Job: carry a harrow's side plate on an upright hinge, so that a stone can push the plate outward. Two a machine, 600 a year.

Lengths are forward from the rotor line, heights from the blade tips, widths from the machine's middle. The side plate lies against your outer face at 1,540 mm, on M12 bolts put in from outside: 315 mm forward at heights of 340 and 565 mm, and 230 mm back at 340 mm. There is no reach for a spanner behind them.

Two 10 mm hinge lugs are welded to your inner face and cut to meet it. One is at a height of 545 to 555 mm, from 190 to 380 mm forward; the other at 424 to 434 mm, from 238 to 380 mm.

Keep clear of a bolt head 35 mm across, 150 mm forward at a height of 415 mm, which reaches 1,533 mm, and of a 40 mm rubber stop, 85 mm back at 535 mm, that must touch the side plate. Depth pins start 322 mm back. Allow 1 kN outward at the rear bolt.

With no reach behind, the three bolt holes are tapped M12, and a 12 mm plate gives them a full diameter of thread. That settles the thickness.

The shape goes round its obstacles. An upright 150 mm wide at the front carries both lugs and the two front bolts. A short tongue at its top runs back under the whole length of the upper lug's weld. From the foot an arm reaches back to the rear bolt, passing about 18 mm below the bolt head and far below the rubber stop. It ends 260 mm behind the rotor line, ahead of the depth pins.

The arm is 60 mm high at its end and grows to 108 mm at the upright. There 1 kN on a 465 mm lever gives 465,000 / 2,585 = 180 MPa, half of what S355 bears. A 30 mm radius eases the inner corner. The plate is laser cut, drilled and tapped, and painted with its threads masked.

The model, in OpenSCAD:

```openscad
// Side carrier. y runs forward from the rotor line and z up from the blade tips; x = 0 is the inner face, 1,528 mm from the machine's middle.

$fn = 96;

SIDE_HOLE_PITCH = 45;
SIDE_COLUMNS = [315, -230];
SIDE_BOLT_Z = 340;
SIDE_BOLTS = [
    [SIDE_COLUMNS[0], SIDE_BOLT_Z + 5 * SIDE_HOLE_PITCH],
    for (y = SIDE_COLUMNS) [y, SIDE_BOLT_Z]
];
SIDE_CARRIER_T = 12;

function point(c) = [c[0], c[1]];
function unit(v) = v / norm(v);

// Points of the arc of radius r that rounds corner p between its neighbours a and b.
function arc(a, p, b, r) =
    let (
        u = unit(a - p),
        v = unit(b - p),
        half = acos(u * v) / 2,
        centre = p + unit(u + v) * r / sin(half),
        start = p + u * r / tan(half) - centre,
        from = atan2(start[1], start[0]),
        sweep = sign(cross(-u, v)) * (180 - 2 * half),
        steps = ceil($fn * abs(sweep) / 360)
    )
    [for (i = [0 : steps]) centre + r * [cos(from + sweep * i / steps), sin(from + sweep * i / steps)]];

// Draws a polygon; a corner [x, y, r] is rounded.
module outline(corners) {
    n = len(corners);
    polygon([
        for (i = [0 : n - 1])
            let (c = corners[i])
            each len(c) == 3
                ? arc(point(corners[(i + n - 1) % n]), point(c), point(corners[(i + 1) % n]), c[2])
                : [c]
    ]);
}

module holes(d, places) {
    for (p = places) translate(p) circle(d = d);
}

module carrier() {
    rotate([90, 0, 90])
        linear_extrude(SIDE_CARRIER_T)
            difference() {
                outline([
                    [385, 265, 10], [385, 562], [365, 581], [185, 581, 10], [185, 530, 10],
                    [235, 530, 10], [235, 382, 30], [-260, 365, 15], [-260, 305, 15]
                ]);
                holes(12, SIDE_BOLTS);
            }
}

carrier();
```
